Two main girders carry a 10 t rail cart; design one of them. Lengths are from the cart's middle.

- Underneath, four posts of 76 mm diameter are welded on its centreline, at ±784 and ±1,016. They stand over the wheel bearings, whose centres are at ±900.
- The deck lies on it, 200 above the frame's underside.
- Its ends meet the end members' flanges, 2,150 apart.
- Cross members 140 deep join one side, and outriggers 120 deep the other.
- Load: 49 kN, centred 190 from the middle. The heaviest posts press with 17 kN each. Allow one and a half times both.
- It is welded into a frame that is painted afterwards.

Yearly need: 120.

With members welded to both sides and posts below, a closed box suits best: it has flat faces all round and resists twist. A length of S355 hollow section, sawn square to 2,150, needs no other work.

Bending is mild. 49 kN × 0.71 × 1.09 / 1.8 gives 21 kN m, and 150 × 200 × 14 has about 450 cm³, so 47 MPa.

The posts set the wall. Each presses on the lower wall between the webs, which stand 122 apart inside, 23 beyond the post's edge on either side. Taking only a strip as wide as the post, 8.5 kN × 23 mm is 196 N m. That makes 79 MPa in 14 mm. With an 8 mm wall the 23 mm grows to 29 and the stress to 304 MPa, past even S355's yield at the overload.

CAD program (OpenSCAD, mm):

```openscad
// Girder.

$fn = 96;

DECK_L = 2300;
BEAM_H = 200;
BEAM_FLANGE = 75;
INNER_L = DECK_L - 2 * BEAM_FLANGE;
GIRDER_W = 150;
GIRDER_WALL = 14;
GIRDER_R = 20;
width = GIRDER_W;
height = BEAM_H;
wall = GIRDER_WALL;
radius = GIRDER_R;
length = INNER_L;

module rounded_rectangle(w, h, r) {
    offset(r = r)
        square([w - 2 * r, h - 2 * r], center = true);
}

linear_extrude(height = length, center = true)
    difference() {
        rounded_rectangle(width, height, radius);
        rounded_rectangle(width - 2 * wall, height - 2 * wall, radius - wall);
    }
```
